A drone's lift motor hangs upside down at the end of a carbon boom. Design the housing that joins the two; 240 a year.

Datum is the motor's mounting face on its axis, with the motor below.
- Motor: base 64 mm across and 11 high, four M5 threads 10 deep on a 50 mm circle. The turning bell is 114 across and starts 20 below the face.
- Boom: level tube, 45 mm outside and 43.5 inside, axis 21 below the face. Its end is 66 from the motor's axis. A collar will squeeze it from outside, and a 4 mm upright pin crosses it 22.5 from its end.
- A cable bundle 12 mm thick runs from the boom to the motor.

Thrust reaches 235 N and torque 10 N m. In forward flight the propeller also rocks the motor once or twice a turn, so stiffness matters more than strength. Rain must drain.

Stiffness at low weight, and a true face for the motor, call for milled 6061-T6, anodised. The pod is a cup 130 mm across and 50 high, open below so that water runs out. Its 1 mm wall leaves 7 mm round the bell.

The roof is 4 mm thick over the motor, 1.5 over the cables' way and 1 elsewhere. A thin roof alone would let the motor rock, so a 1.2 mm rib runs round the base and on to both sides of the boom. It ends 17 mm below the motor's face, 3 short of the bell. The cables pass between its two arms. The boom's mouth reaches below the top of the turning bell, 7 mm from it, and a slack bundle would rub through. So the roof over their way has two 4 mm holes for a cable tie, 50 from the motor's axis and 16 apart across the boom's line; drawn up to the roof there, the bundle clears the bell by 10 mm. The holes lie above the bell, so they are closed with silicone sealant round the tie, or rain would drip into the motor.

A hollow spigot, 43.4 mm across and 42 long, fills the tube's end and backs it up against the collar. 235 N at 66 mm puts under 10 MPa into its 1.2 mm wall. The pin crosses it in a 4 mm hole. Pockets have 6.5 mm corners for the cutter.

The model, in CadQuery:

```python
"""Pod."""

import math
import cadquery as cq

CLEAR = {3: 3.4, 4: 4.5, 5: 5.5, 6: 6.6}  # clearance holes
BOOM = (45, 0.75)


def sin(degrees):
    return math.sin(math.radians(degrees))


def cos(degrees):
    return math.cos(math.radians(degrees))


LEAD_IN = 0.5
POD_D, POD_H, POD_WALL, POD_TOP = 130, 50, 1, 1
POD_BOSS, POD_ROOF = 67, 4  # the roof is thicker where the motor seats
POD_RIB, POD_RIB_DEPTH = 1.2, 21  # a rib round the motor's base runs on to both sides of the spigot, and takes the propeller's tilting moment there
POD_THROAT, POD_THROAT_ROOF = 42, 1.5  # the leads pass between its ends: the width at the pad, and the roof over them
POD_CORNER, POD_FILLET, POD_LEDGE = 6.5, 1, 1.5  # the pockets' upright corners and roots, and the ledge round the throat
POD_PAD = (66, 50)  # the flat that the boom meets: distance from the axis and width
SPIGOT_D, SPIGOT_BORE, SPIGOT_LENGTH, SPIGOT_BORE_DEPTH = BOOM[0] - 2 * BOOM[1] - 0.1, 41, 42, 52
POD_PIN, POD_PIN_D = 22.5, 4  # from the pad
POD_TIE, POD_TIE_D = (50, 16), 4  # two holes for a tie that holds the leads up off the bell, sealed round it: distance from the axis and pitch
MOTOR_CIRCLE = 50  # motor base: four M5


def flank_angle(r, x, y):
    """Where the tangent from a point touches a circle."""
    return math.degrees(math.atan2(y, x) + math.acos(r / math.hypot(x, y)))


def teardrop(r, x, y):
    """A circle drawn out to a flat at x that reaches y each way."""
    angle = flank_angle(r, x, y)
    px, py = r * cos(angle), r * sin(angle)
    return (
        cq.Workplane("XY")
        .moveTo(px, py)
        .threePointArc((-r, 0), (px, -py))
        .lineTo(x, -y)
        .lineTo(x, y)
        .close()
    )


def corner(r, angle, inset, circle, reach):
    """Where a round corner meets a teardrop's upper flank and a circle; its centre lies at inset along the flank's normal and at reach from the axis."""
    along = math.sqrt(reach**2 - inset**2)
    flank = (r * cos(angle) + along * sin(angle), r * sin(angle) - along * cos(angle))
    centre = (inset * cos(angle) + along * sin(angle), inset * sin(angle) - along * cos(angle))
    return flank, (centre[0] * circle / reach, centre[1] * circle / reach)


def flip(point):
    """The same point on the other side of the x axis."""
    return (point[0], -point[1])


def round_pocket(r, y, wall, side):
    """The part of a circular wall's inside that lies outside (side 1) or inside (side -1) a teardrop, with round corners."""
    angle = flank_angle(r, POD_PAD[0], y)
    start = (r * cos(angle), r * sin(angle))
    flank, rim = corner(r, angle, r + side * POD_CORNER, wall, wall - POD_CORNER)
    return (
        cq.Workplane("XY")
        .moveTo(*start)
        .lineTo(*flank)
        .tangentArcPoint(rim, relative=False)
        .tangentArcPoint(flip(rim), relative=False)
        .tangentArcPoint(flip(flank), relative=False)
        .lineTo(*flip(start))
        .threePointArc((-r, 0), start)
        .close()
    )


def throat_pocket(r, y, wall, boss):
    """The part of a teardrop between the motor's seat and the wall, with round corners."""
    angle = flank_angle(r, POD_PAD[0], y)
    inner, seat = corner(r, angle, r - POD_CORNER, boss, boss + POD_CORNER)
    outer, rim = corner(r, angle, r - POD_CORNER, wall, wall - POD_CORNER)
    return (
        cq.Workplane("XY")
        .moveTo(*inner)
        .lineTo(*outer)
        .tangentArcPoint(rim, relative=False)
        .tangentArcPoint(flip(rim), relative=False)
        .tangentArcPoint(flip(outer), relative=False)
        .lineTo(*flip(inner))
        .tangentArcPoint(flip(seat), relative=False)
        .tangentArcPoint(seat, relative=False)
        .tangentArcPoint(inner, relative=False)
        .close()
    )


def pod_pockets():
    """Outline and roof's thickness of the pocket outside the rib, of the motor's seat inside it, and of the throat."""
    wall, boss, throat = POD_D / 2 - POD_WALL, POD_BOSS / 2, POD_THROAT / 2
    outside = round_pocket(boss + POD_RIB, throat + POD_RIB, wall, 1)
    seat = round_pocket(boss, throat, wall, -1)
    way = throat_pocket(boss - POD_LEDGE, throat - POD_LEDGE, wall - POD_LEDGE, boss)
    return [(outside, POD_TOP), (seat, POD_ROOF), (way, POD_THROAT_ROOF)]


def make_pod():
    """A cup, open below, with a spigot for the boom along +x. z points up; the origin lies on the motor's axis at the boom's level, 21 below the motor's face."""
    pod = teardrop(POD_D / 2, POD_PAD[0], POD_PAD[1] / 2).extrude(POD_H / 2, both=True)
    spigot = (
        cq.Workplane("YZ", origin=(POD_PAD[0], 0, 0))
        .circle(SPIGOT_D / 2)
        .extrude(SPIGOT_LENGTH)
        .faces(">X")
        .edges()
        .chamfer(LEAD_IN)
    )
    pod = pod.union(spigot)
    for outline, roof in pod_pockets():
        pocket = outline.extrude(POD_H / 2 - roof).faces(">Z").edges().fillet(POD_FILLET)
        pod = pod.cut(pocket)
    pod = pod.cut(
        cq.Workplane("XY", origin=(0, 0, POD_H / 2 - POD_RIB_DEPTH))
        .circle(POD_D / 2 - POD_WALL)
        .extrude(-POD_H)
    )
    pod = pod.cut(
        cq.Workplane("YZ", origin=(POD_PAD[0] + SPIGOT_LENGTH, 0, 0))
        .circle(SPIGOT_BORE / 2)
        .extrude(-SPIGOT_BORE_DEPTH)
    )
    return (
        pod.faces(">Z")
        .workplane(origin=(0, 0, 0))
        .polarArray(MOTOR_CIRCLE / 2, 45, 360, 4)
        .hole(CLEAR[5])
        .faces(">Z")
        .workplane(origin=(0, 0, 0))
        .pushPoints([(POD_PAD[0] + POD_PIN, 0)])
        .hole(POD_PIN_D)
        .faces(">Z")
        .workplane(origin=(0, 0, 0))
        .pushPoints([(POD_TIE[0], side * POD_TIE[1] / 2) for side in (1, -1)])
        .hole(POD_TIE_D)
    )


result = make_pod()
```
